- Bevel pinion on the drive axle of a small floor robot. It takes the drive from an upright shaft at 90 degrees and turns the axle 1.5 times as fast.
- Datum: the point where the two axes cross; mm along the axle.
- Mate: acetal bevel gear, 18 teeth, module 0.8, shift −0.2, small end 2.9 above the axle.
- Axle: knurled seat 2.4 across from 1 to 7, with a collar 3.8 across that stops the pinion at 1.
- Turret wall at 7.9: takes the thrust of the teeth.
- Room round the axle: radius 6.
- Axle torque 15 mN m, 60 with the motor stalled; 138 rpm.
- Close to the floor, greased, some dust.
- One per robot, 200,000 a year.

A ratio of 1.5 against 18 teeth gives 12. So few teeth are weak at the root, so the pinion takes a shift of +0.2 against the gear's −0.2. It is moulded in nylon because its mate is acetal.

The teeth run from 4.8 to 7.5 mm from the crossing point and are trimmed at radius 5.6, inside the room of 6. At stall, 60 mN m on a mean radius of 4.1 mm is 14.6 N, or roughly 22 MPa at the root.

Bevel teeth push each other apart, and the depth of mesh depends on where the pinion stands. The back hub ends at 7.88 mm, practically on the wall, so thrust holds the teeth where they are meant to mesh.

The front hub reaches in to the collar at 1 mm. That gives the 2.34 mm bore about 6 mm of grip. At 4.5 mm across it passes 0.6 mm under the bevel gear.

CAD program (build123d, mm):

```python
"""Axle pinion."""

import math
from build123d import *

THIN = 1.5  # wall of the inner mouldings
DRAFT = 0.7
SEAT_PRESS_D = 2.34
CARRIER_W = 18.6
BEVEL_MODULE, BEVEL_TEETH, AXLE_TEETH, BEVEL_SHIFT, BEVEL_BACKLASH = 0.8, 18, 12, 0.2, 0.16
GEAR_HUB_D = 4.2
CUT, KEEP = Mode.SUBTRACT, Mode.INTERSECT
ORIGIN = [(0, 0)]


def lean(high, slope=DRAFT):
    """How far a drafted wall moves over that height."""
    return abs(high) * math.tan(math.radians(slope))


def polar(r, angle, about=(0, 0)):
    return about[0] + r * math.cos(math.radians(angle)), about[1] + r * math.sin(math.radians(angle))


def flank(teeth, module, shift, addendum, backlash, steps):
    """(radius, half the tooth's angle) along an involute flank of 20 degrees, from the root to the tip."""
    pitch, pressure = module * teeth / 2, math.radians(20)
    base, root, tip = pitch * math.cos(pressure), pitch + module * (shift - 1.25), pitch + module * (shift + addendum)
    involute = lambda a: math.tan(a) - a
    half = (module * (math.pi / 2 + 2 * shift * math.tan(pressure)) - backlash / 2) / (2 * pitch) + involute(pressure)
    start = max(base, root)
    radii = [root] * (root < base) + [start + (tip - start) * k / steps for k in range(steps + 1)]
    return [(r, math.degrees(half - involute(math.acos(base / max(r, base))))) for r in radii]


def turned(profile, places=ORIGIN, mode=Mode.ADD):
    """Revolves a profile of (radius, z) corners about an upright axis at each place."""
    solid = Solid.revolve(Face(Wire.make_polygon([(r, 0, z) for r, z in profile])), 360, Axis.Z)
    add([solid.moved(Pos(x, y)) for x, y in places], mode=mode)


def posts(places, z0, z1, d, slope=DRAFT, mode=Mode.ADD):
    """Round posts or cored holes from z0 to z1, d across at z1."""
    turned([(0, z0), (d / 2 + lean(z1 - z0, slope), z0), (d / 2, z1), (0, z1)], places, mode)


def holes(places, z0, z1, d, lead=0):
    """Straight pin holes from the mouth at z0 to z1, with a lead-in chamfer."""
    mouth = [(d / 2 + lead, z0), (d / 2, z0 + math.copysign(lead, z1 - z0))] if lead else [(d / 2, z0)]
    turned([(0, z0), *mouth, (d / 2, z1), (0, z1)], places, CUT)


PINION_SEAT_X = 1


def bevel_teeth(teeth, mate, shift, near, far, radius):
    """Straight bevel teeth about z, apex at the origin, between two heights and inside a radius."""
    cone = math.atan2(teeth, mate)
    distance = BEVEL_MODULE * math.hypot(teeth, mate) / 2
    rays = [(r * math.cos(cone) / (distance / math.cos(cone) - r * math.sin(cone)), a / math.cos(cone)) for r, a in flank(teeth / math.cos(cone), BEVEL_MODULE, shift, 1, BEVEL_BACKLASH, 3)]
    tooth = [(r, -a) for r, a in rays] + rays[::-1]
    sections = [Wire.make_polygon([(*polar(r * z, k * 360 / teeth + a), z) for k in range(teeth) for r, a in tooth]) for z in (near, far)]
    add(Solid.make_loft(sections, ruled=True))
    posts(ORIGIN, far, near, 2 * radius, 0, KEEP)


PINION_NEAR, PINION_FAR, PINION_HUB, PINION_R = 4.8, 7.5, CARRIER_W / 2 - THIN + 0.08, 5.6

with BuildPart() as pinion:
    bevel_teeth(AXLE_TEETH, BEVEL_TEETH, BEVEL_SHIFT, PINION_NEAR, PINION_FAR, PINION_R)
    posts(ORIGIN, PINION_NEAR, PINION_SEAT_X, GEAR_HUB_D + 0.3)
    posts(ORIGIN, PINION_FAR, PINION_HUB, GEAR_HUB_D)
    holes(ORIGIN, PINION_SEAT_X, PINION_HUB, SEAT_PRESS_D, 0.3)

result = pinion.part
```
